- Job: the bottom rail along the front or rear of a machine cabinet. It ties two upright posts together and shares the load of the levelling feet.
- Posts: 40 x 40 mm, with facing sides 1020 mm apart. The rail's underside is level with the posts' lower ends.
- Feet: M12 stems rise vertically, 483 mm either side of the rail's middle and on its centreline. A stem's top stands 6 to 56 mm above the rail's underside, depending on levelling.
- Foot plates lie under the rail, each held by an M8 screw 500 mm from the middle.
- Corner brackets take M8 screws in the rail's inner side, 486 mm from the middle and at mid-height.
- Load: about 610 N on each foot, which stands 47 mm inward of the post's axis. That gives 29 N·m at each end.
- Indoors, dry. 400 a year.

Every fixing lies on a centreline, so a 40 x 40 T-slot profile in 6063 takes all the M8 screws with slot nuts and needs no threads of its own. It matches the posts' width. I saw it to 1020 mm.

The only machining is a pair of 14 mm holes, 483 mm from the middle. They go right through, because with the machine set low a stem ends 56 mm above the underside and the rail is only 40 mm high. A 14 mm hole gives the M12 stem 1 mm of room all round. It also stops 0.75 mm short of the side slots' floors, which lie 7.75 mm from the centre, so the bracket nuts keep a whole slot. The foot plate's nut is 20 mm long and ends just where the hole begins, so the hole should not grow.

CAD program (build123d, mm):

```python
"""Sill rail. It lies along z with its middle at the origin; y points up, and the underside is y = -20."""

from build123d import *

GRID, SMALL_GRID = 40, 20
SLOT = {GRID: dict(mouth=8.2, lip=4.5, wide=20, wall=7.75, floor=12.25, core=6.8, corner=2),
        SMALL_GRID: dict(mouth=5, lip=1.8, wide=11.5, wall=3, floor=6.35, core=4.3, corner=1.5)}
CORNER_VOID, CORNER_VOID_IN, MIDDLE_VOID = 4.5, 4.75, (33, 12)
FRAME_W = 1100
FACE_X = FRAME_W / 2
POST_X = FACE_X - GRID / 2
INNER_X = FACE_X - GRID
FOOT_IN = 47
STEM_HOLE = 14
X, Y, Z = Vector(1, 0, 0), Vector(0, 1, 0), Vector(0, 0, 1)
BOTH = (-1, 1)  # front and rear, or left and right
STANDING = (Align.CENTER, Align.CENTER, Align.MIN)


def facing(point, z_dir=Z, x_dir=None):
    """A place at point, with the piece's z along z_dir and its x along x_dir."""
    z_dir = Vector(z_dir)
    if x_dir is None:
        x_dir = Y if abs(z_dir.X) > 0.9 else X
    return Location(Plane(origin=point, x_dir=x_dir, z_dir=z_dir))


def drill(points, way, d, depth):
    """Holes in the piece being built, from points along way."""
    with Locations(*[facing(p, way) for p in points]):
        Cylinder(d / 2, depth, align=STANDING, mode=Mode.SUBTRACT)


def profile(length, cells=1, grid=GRID):
    """T-slot extrusion along z, centred on the origin, cells wide along y."""
    s = SLOT[grid]
    half = [(0, s["mouth"] / 2), (-s["lip"], s["mouth"] / 2), (-s["lip"], s["wide"] / 2), (-s["wall"], s["wide"] / 2), (-s["floor"], s["wide"] / 2 - s["floor"] + s["wall"])]
    cores = [(0, (k - (cells - 1) / 2) * grid) for k in range(cells)]
    mouths = [Location((k * grid / 2, y), 90 - 90 * k) for _, y in cores for k in BOTH] + [Location((0, k * cells * grid / 2), 90 * k) for k in BOTH]
    with BuildPart() as part:
        with BuildSketch():
            RectangleRounded(grid, cells * grid, s["corner"])
            with Locations(*mouths):
                Polygon(*half, *[(u, -v) for u, v in reversed(half)], align=None, mode=Mode.SUBTRACT)
            with Locations(*cores):
                Circle(s["core"] / 2, mode=Mode.SUBTRACT)
            if grid == GRID:
                with GridLocations(grid - 2 * CORNER_VOID_IN, cells * grid - 2 * CORNER_VOID_IN, 2, 2):
                    RectangleRounded(CORNER_VOID, CORNER_VOID, 1, mode=Mode.SUBTRACT)
            if cells == 2:
                RectangleRounded(*MIDDLE_VOID, 2, mode=Mode.SUBTRACT)
        extrude(amount=length / 2, both=True)
    return part.part


with BuildPart() as rail:
    add(profile(2 * INNER_X))
    drill([(0, -GRID / 2, k * (POST_X - FOOT_IN)) for k in BOTH], Y, STEM_HOLE, GRID)  # room for the feet's stems

result = rail.part
```
